- One of two upright side plates that hold a small camera in a drone's nose and let it tilt.
- Datum: x forward from the body centre, y up from the lower deck's upper face.
- The lower deck is 3 mm thick, with a slot 2.3 mm wide from x = 63.85 to 80.15.
- The upper deck is 2 mm thick and rests on 35 mm standoffs. Its slot, also 2.3 mm wide, runs from x = 81.85 to 86.15.
- The upper deck must hold the plate without rattle, and no tab may stand out of a deck.
- Camera: pivots on an M2 screw at (69, 18), held by friction. Its lens reaches x = 88 when level, and its sides need cover.
- Standoffs stand at x = 93 and x = 32.
- Load: the 7 g camera, and knocks in a crash.
- Need: 2,000 a year, at low cost.

The slots call for a flat plate 2 mm thick with a tab at the top and bottom. I rout it from phenolic laminate with a 1.5 mm cutter, because the corners beside the tabs are small.

No screws hold the plate. Its body is 35.05 mm high, 0.05 mm more than the standoffs, so the upper deck springs over it and clamps it. Routing to the usual ±0.1 mm could lose that and let the plate rattle, so the body's height must be held to ±0.03 mm, with a light last cut and a gauge, and the standoffs' to ±0.02 mm. At worst the deck and the plate then just touch. The lower tab is 16 mm long and the upper one 4 mm, each with 0.15 mm play at both ends. Both stop 0.2 mm short of the deck's far face. Relief cuts 1.8 mm wide beside the tabs let the shoulders sit flat.

The front edge at x = 86.5 covers the camera to within 2 mm of the lens's end. The rear edge steps back toward the bottom for a longer foot. The pivot hole is 2.3 mm, with over 2 mm of material behind it. Three 2 mm spare holes and a 16 × 6 mm slot complete the plate.

CAD program (build123d, mm):

```python
"""Camera plate. Drawn flat: x as in the craft, y up from the lower plate."""

from build123d import *

M2_CLEAR = 2.3
LOWER_T = 3
TOP_T = 2
POST_H = 35
CAMERA_X = 69
CAMERA_Z = 18
CHEEK_T, CHEEK_HEEL, CHEEK_BACK, CHEEK_FRONT = 2, 57, 65.5, 86.5
CHEEK_H = POST_H + 0.05  # the top plate is sprung over the camera plates and clamps them
LOW_TAB = (64, 80)
HIGH_TAB = (82, CHEEK_FRONT - 0.5)
RELIEF = 1.8
SPARE_HOLES, SPARE_D = (74, 78, 82), 2
CHEEK_SLOT = (75, 8, 16, 6)  # x, y, length, height


def rounded(corners):
    """A polygon of (x, y, corner radius)."""
    with BuildSketch() as outline:
        area = sum(a[0] * b[1] - a[1] * b[0] for a, b in zip(corners, corners[1:] + corners[:1]))
        Polygon(*[c[:2] for c in (corners if area > 0 else corners[::-1])], align=None)
        for x, y, radius in corners:
            if radius:
                fillet(outline.vertices().sort_by_distance((x, y, 0))[0], radius)
    return outline.sketch


r, low, high = RELIEF / 2 - 0.1, 0.2 - LOWER_T, POST_H + TOP_T - 0.2
outline = [(CHEEK_HEEL, 0, 1), (LOW_TAB[0] - RELIEF, 0, 0), (LOW_TAB[0] - RELIEF, 1, r), (LOW_TAB[0], 1, r), (LOW_TAB[0], low, 0.5),
           (LOW_TAB[1], low, 0.5), (LOW_TAB[1], 1, r), (LOW_TAB[1] + RELIEF, 1, r), (LOW_TAB[1] + RELIEF, 0, 0), (CHEEK_FRONT, 0, 1),
           (CHEEK_FRONT, POST_H - 4, 2), (HIGH_TAB[1], POST_H - 2, 2), (HIGH_TAB[1], high, 0.5), (HIGH_TAB[0], high, 0.5),
           (HIGH_TAB[0], CHEEK_H - 1, r), (HIGH_TAB[0] - RELIEF, CHEEK_H - 1, r), (HIGH_TAB[0] - RELIEF, CHEEK_H, 0),
           (CHEEK_BACK, CHEEK_H, 2), (CHEEK_BACK, 14.5, 2), (CHEEK_HEEL, 5.5, 2)]
with BuildPart() as plate:
    extrude(rounded(outline), CHEEK_T)
    with BuildSketch():
        with Locations(CHEEK_SLOT[:2]):
            SlotOverall(*CHEEK_SLOT[2:])
        with Locations((CAMERA_X, CAMERA_Z)):
            Circle(M2_CLEAR / 2)
        with Locations(*[(x, CAMERA_Z) for x in SPARE_HOLES]):
            Circle(SPARE_D / 2)
    extrude(amount=CHEEK_T, mode=Mode.SUBTRACT)

result = plate.part
```
